This carriage moves a microtome's specimen up and down by 60 mm and guides its feed. Datum: feed axis, midway between the rails; x forward, y left as seen from in front, z up (a left-handed set), in mm.

Rails: y 29, M4 at x ±28.5, z 0/±40, backs at x ±24.
Feed cylinder: 31.96 diameter, slides 28 forward; its upright 6 mm limit pin starts at x −35.
Two 12 mm wedges press it with 95 N each, at x 46 from below, x 9 from above; covers at z ±32, M3 at y ±10.5.
Crank block: 22 × 19.96, y −33 to −24, z −16, centre x −82 to −22; the crank turns beyond y −33.5.
Feed housing: x −94, M4 at y ±16, z ±26, 12 mm spigot of 31.96.
Slot cover: x 60, M3 at y/z 16/26, −16/−26.
Switches: z 32, M3 at x/y −49.5/8, −14.5/−8.

The cut lifts x 196 with 50 N. 300 a year.

All of this part's weight goes up and down with every cut, so it is aluminium 7075, milled from a block.

The 32 mm bore runs right through the 154 mm barrel, so it can be bored from one end and honed to 0.04 mm of play. Its last 7 mm open to 33 mm: the housing's spigot enters easily and is centred by the 5 mm beyond.

The wedge holes lie below in front and above 37 mm behind. Their couple, 95 × 37 = 3.5 N m, tips the cylinder's nose up, as the cut does, so the cylinder stays on one side of its play.

The rails' backs bear on a 48 mm step, 3 mm high, which sets them parallel. A 34 mm slot stops the 6 mm limit pin after 28 mm.

The crank slot, 20 mm high and 8.5 mm deep, is open at both ends and milled straight through. Above it the side is cut back as deep, which saves 154 × 30 × 8.5 × 2.8e-6 = 0.11 kg.

CAD program (FreeCAD, mm):

```python
"""Carriage. Here x runs to the rear and the rails' middle is at x = -210, so the brief's x is -210 - x; y and z are the brief's."""

import FreeCAD as App
import Part
from FreeCAD import Vector

UP = Vector(0, 0, 1)
DOWN = Vector(0, 0, -1)
REAR = Vector(1, 0, 0)
FRONT = Vector(-1, 0, 0)
RIGHT = Vector(0, -1, 0)
SIDES = (-1, 1)
PITCH = {3: 0.5, 4: 0.7, 5: 0.8, 6: 1, 8: 1.25}  # ISO 261 coarse
SHAFT_Z = 165
CRANK_R = 30
HEAD_Z = 211
FEED = 28
COLUMN_X = -210
RAIL_Y = (29, 40)
RAIL_X = 35
RAIL_HOLE = 6.5
RAIL_HOLES = (-40, 0, 40)
BARREL_X, BARREL_Y, BARREL_HALF, RAM_D = (-270, -116), (-32, 28), 32, 32
SLOT_Z, SLOT_W, SLOT_DEPTH = SHAFT_Z + CRANK_R - HEAD_Z, 20, 8.5
FLAG_X = -175
FLAG_D = 6
WEDGES = [(-256, DOWN), (-219, UP)]  # 95 N each; they tip the cylinder nose up, as the cut does, so that it never crosses its play
WEDGE_D = 12
WEDGE_SCREWS = [(0, s * 10.5) for s in SIDES]
FEED_SENSORS = [Vector(FLAG_X - 0.5, 8, BARREL_HALF), Vector(FLAG_X - FEED - 7.5, -8, BARREL_HALF)]  # they trip 0.5 before the hard stops
HOUSING_SCREWS = [(s * 16, t * 26) for s in SIDES for t in SIDES]
COVER_SCREWS = [(s * 16, s * 26) for s in SIDES]
SENSOR_HOLE = 15


def block(xs, ys, zs):
    """A box between limits; one number means that far to each side."""
    spans = [v if isinstance(v, tuple) else (-v, v) for v in (xs, ys, zs)]
    return Part.makeBox(*(b - a for a, b in spans), Vector(*(a for a, b in spans)))


def drill(shape, places, way, d, depth):
    return shape.cut([Part.makeCylinder(d / 2, depth, p, way) for p in places])


def tap(shape, places, way, d, depth):
    """A blind thread, with its core hole three pitches deeper."""
    shape = drill(shape, places, way, d, depth)
    return drill(shape, places, way, round(d - PITCH[d], 1), depth + 3 * PITCH[d])


def slot(place, length, width, depth):
    """A round-ended slot or tongue, from a place down its z."""
    r = width / 2
    a = length / 2 - r
    outline = Part.Wire([
        Part.LineSegment(Vector(-a, -r, 0), Vector(a, -r, 0)).toShape(),
        Part.Arc(Vector(a, -r, 0), Vector(a + r, 0, 0), Vector(a, r, 0)).toShape(),
        Part.LineSegment(Vector(a, r, 0), Vector(-a, r, 0)).toShape(),
        Part.Arc(Vector(-a, r, 0), Vector(-a - r, 0, 0), Vector(-a, -r, 0)).toShape(),
    ])
    return Part.Face(outline).translated(place).extrude(Vector(0, 0, -depth))


def round_corners(shape, z, r):
    """Fillets the four corners 34 to each side of the rails' middle, at that height above and below the axis."""
    edges = []
    for e in shape.Edges:
        c = e.CenterOfMass
        if abs(abs(c.x - COLUMN_X) - 34) < 1e-3 and abs(abs(c.z) - z) < 1e-3:
            edges.append(e)
    return shape.makeFillet(r, edges)


x0, x1 = BARREL_X
wing = [(x0, BARREL_HALF), (COLUMN_X - 34, BARREL_HALF), (COLUMN_X - 34, 50), (COLUMN_X + 34, 50), (COLUMN_X + 34, BARREL_HALF), (x1, BARREL_HALF)]
corners = wing + [(x, -z) for x, z in reversed(wing)]
profile = Part.makePolygon([Vector(x, BARREL_Y[1] - 12, z) for x, z in corners + corners[:1]])
wings = Part.Face(profile).extrude(Vector(0, 12, 0))
wings = round_corners(wings, BARREL_HALF, 10)
wings = round_corners(wings, 50, 3)

plate = round_corners(block((COLUMN_X - 34, COLUMN_X + 34), (BARREL_Y[1], RAIL_Y[0]), 50), 50, 3)
rib = block((COLUMN_X - RAIL_X + 11, COLUMN_X + RAIL_X - 11), (BARREL_Y[1], RAIL_Y[0] + 3), 50)  # the rails' backs bear on this

carriage = block(BARREL_X, BARREL_Y, BARREL_HALF)
for piece in (wings, plate, rib):
    carriage = carriage.fuse(piece).removeSplitter()

carriage = drill(carriage, [Vector(x0, 0, 0)], REAR, RAM_D, x1 - x0)
carriage = drill(carriage, [Vector(x1, 0, 0)], FRONT, RAM_D + 1, 7)  # leads the housing's spigot in
carriage = carriage.cut(block(BARREL_X, (BARREL_Y[0], BARREL_Y[0] + SLOT_DEPTH), (SLOT_Z - SLOT_W / 2, SLOT_Z + SLOT_W / 2)))
carriage = carriage.cut(block(BARREL_X, (BARREL_Y[0], BARREL_Y[0] + SLOT_DEPTH), (2, BARREL_HALF)))
carriage = carriage.cut(slot(Vector(FLAG_X - FEED / 2, 0, BARREL_HALF), FEED + FLAG_D, FLAG_D + 0.3, BARREL_HALF))  # its ends stop the feed
for x, way in WEDGES:
    carriage = drill(carriage, [Vector(x, 0, 0)], way, WEDGE_D, BARREL_HALF)
    carriage = tap(carriage, [Vector(x + u, v, way.z * BARREL_HALF) for u, v in WEDGE_SCREWS], way * -1, 3, 6)
carriage = tap(carriage, [place + Vector(SENSOR_HOLE, 0, 0) for place in FEED_SENSORS], DOWN, 3, 6)
carriage = tap(carriage, [Vector(COLUMN_X + s * (RAIL_X - RAIL_HOLE), RAIL_Y[0], z) for s in SIDES for z in RAIL_HOLES], RIGHT, 4, 8.5)
carriage = tap(carriage, [Vector(x1, y, z) for y, z in HOUSING_SCREWS], FRONT, 4, 10)
carriage = tap(carriage, [Vector(x0, y, z) for y, z in COVER_SCREWS], REAR, 3, 8)

result = carriage.removeSplitter()
Part.show(result)
```
